This gear takes the drive from a gearmotor to the wheel of an underwater robot. Taking the shaft's end as datum: the shaft is 8 mm with two flats, 6 mm apart, over its last 14.5 mm, and has an M4 hole in its end. A seal housing stands 15 mm back from the end, and the wheel's ribs begin 7 mm past it. The wheel has an internal ring of 54 teeth, module 2, 20°, profile shift 0.3, on an axis 42 mm away; its teeth start 11 mm back from the shaft's end, the spaces between them narrow outward with a draft of 0.6°, and the wheel is slid on last, from outside. Torque is 1.2 N m at 110 rpm in both directions, 3.5 N m in a jam. It runs in pool water without grease. 30,000 a year.

A centre distance of 42 mm inside a 54-tooth ring of module 2 leaves 12 teeth. Standard teeth would be undercut below 17, so they are shifted by 0.3. They are also 0.2 mm thin at the motor's end, for play, and 0.5 mm at the outer end, where their draft follows that of the ring.

Moulded acetal runs wet without grease. In a jam, 3.5 N m at 12 mm radius is 292 N; over 13 mm of width, with a form factor of 0.25, that is 45 MPa at the root of a solid pinion. Acetal stands that for a jam, but not as a steady load. The pinion is therefore solid: a ring-shaped recess between hub and teeth would leave at most 2 mm under teeth 4.7 mm high. The usual factor for so thin a rim, 1.6 ln(2.242 × 4.7 / 2) = 2.7, would make it about 119 MPa, and acetal yields at about 65. The 5.6 mm from bore to root back the teeth fully.

A 4 mm hub extends the bore toward the motor, so that the flats can drive over the full 14.5 mm. For that, the bore's flats have no draft and stand 6.02 mm apart all the way; acetal lets go of so short a core. A draft of 0.6° would open them to 6.32 mm at the mouth, and the shaft would bear only near its end. Over the full length a jam presses the flats' edges at 3 × 3500 / (2 × 14.5 × 2.65²) = 52 MPa; over half of it that would be 103 MPa, which dents acetal and loosens the pinion. A 2.5 mm floor closes the bore at the shaft's end, and an M4 screw clamps it there. A recess between hub and teeth would keep the walls near 2 mm, so that the teeth don't sink as they cool. Without it the mould must be packed for longer, and its cavity corrected for the thicker wall's shrinkage. The outer ends of the teeth are bevelled by 1.2 mm, because the wheel's ring slides over them.

CAD program (FreeCAD, mm):

```python
"""Pinion. z = 0 is the teeth's end toward the motor, and z runs outward; the shaft's end lies at z = 10.5."""

from math import acos, cos, degrees, pi, radians, sin, tan
import FreeCAD as App
import Part
from FreeCAD import Vector

RIB_DRAFT = 0.6
MODULE, SHIFT = 2, 0.3
PINION_TEETH = 12
GEAR_W = 13
PINION_HUB = 4
TOOTH_CHAMFER = 1.2
MOTOR_SHAFT_D = 8
SHAFT_FLAT = 3
UP, DOWN = Vector(0, 0, 1), Vector(0, 0, -1)


def slope(angle):
    return tan(radians(angle))


def polar(r, angle, z=0):
    return Vector(r * cos(radians(angle)), r * sin(radians(angle)), z)


def gear_outline(module, teeth, tip_r, root_r, shift=0, thinning=0, z=0):
    """Involute teeth of 20 degrees, one of them on +x."""
    pitch_r = module * teeth / 2
    base_r = pitch_r * cos(radians(20))
    thick = module * (pi / 2 + 2 * shift * slope(20)) - thinning

    def involute(r):
        a = acos(min(base_r / r, 1))
        return tan(a) - a

    def half(r):
        return degrees(thick / 2 / pitch_r + involute(pitch_r) - involute(r))

    foot_r = max(root_r, base_r)
    flank = [foot_r, (foot_r + tip_r) / 2, tip_r]
    edges, step = [], 360 / teeth
    for k in range(teeth):
        up = [polar(r, k * step - half(r), z) for r in flank]
        down = [polar(r, k * step + half(r), z) for r in reversed(flank)]
        following = polar(foot_r, (k + 1) * step - half(foot_r), z)
        edges += [Part.Arc(*up).toShape(), Part.LineSegment(up[-1], down[0]).toShape(), Part.Arc(*down).toShape()]
        if root_r < foot_r - 0.2:
            edges.append(Part.Arc(down[-1], polar(root_r, (k + 0.5) * step, z), following).toShape())
        else:
            edges.append(Part.LineSegment(down[-1], following).toShape())
    return Part.Wire(edges)


def drafted_gear(teeth, z0, z1, tip_r, root_r, thinning):
    lean = (z1 - z0) * slope(RIB_DRAFT)
    sections = [gear_outline(MODULE, teeth, tip_r - d, root_r - d, SHIFT, thinning + 2.2 * d, z) for z, d in ((z0, 0), (z1, lean))]
    return Part.makeLoft(sections, True, True)


def tooth_chamfer(tip_r, z):
    """Bevels the ends of the teeth that go into mesh first."""
    section = [
        Vector(tip_r + 1, 0, z - TOOTH_CHAMFER - 0.5),
        Vector(tip_r + 1, 0, z + 0.5),
        Vector(tip_r - 2 * TOOTH_CHAMFER - 1, 0, z + 0.5),
    ]
    ring = Part.Face(Part.makePolygon(section + section[:1])).revolve(Vector(0, 0, 0), UP, 360)
    # the ring's seam lies in a gap between teeth, so each bevel is one face
    return ring.rotated(Vector(0, 0, 0), UP, 180 / PINION_TEETH)


def two_flat_bore(z0, z1):
    """The bore for a shaft of 8 with two flats. Its flats are parallel, to drive over their full length; its round sides open toward its mouth."""
    r, depth = (MOTOR_SHAFT_D + 0.1) / 2, z1 - z0
    width = 2 * SHAFT_FLAT + 0.02
    sides = Part.makeCone(r + depth * slope(RIB_DRAFT), r, depth, Vector(0, 0, z0))
    return sides.common(Part.makeBox(width, 18, depth, Vector(-width / 2, -9, z0)))


pitch_r, seat = MODULE * PINION_TEETH / 2, GEAR_W - 2.5
pinion = drafted_gear(PINION_TEETH, 0, GEAR_W, pitch_r + MODULE * (1 + SHIFT) - 0.1, pitch_r - MODULE * (1.25 - SHIFT) - 0.3, 0.2)
pinion = pinion.cut(tooth_chamfer(pitch_r + MODULE * (1 + SHIFT), GEAR_W))
pinion = pinion.fuse(Part.makeCone(7, 7 - PINION_HUB * slope(RIB_DRAFT), PINION_HUB, Vector(0, 0, 0), DOWN))
# it stays solid from bore to root, to back the teeth in a jam
pinion = pinion.cut(two_flat_bore(-PINION_HUB, seat))
pinion = pinion.cut(Part.makeCylinder(4.3 / 2, GEAR_W + 1 - (seat - 1), Vector(0, 0, seat - 1)))

result = pinion
Part.show(result)
```
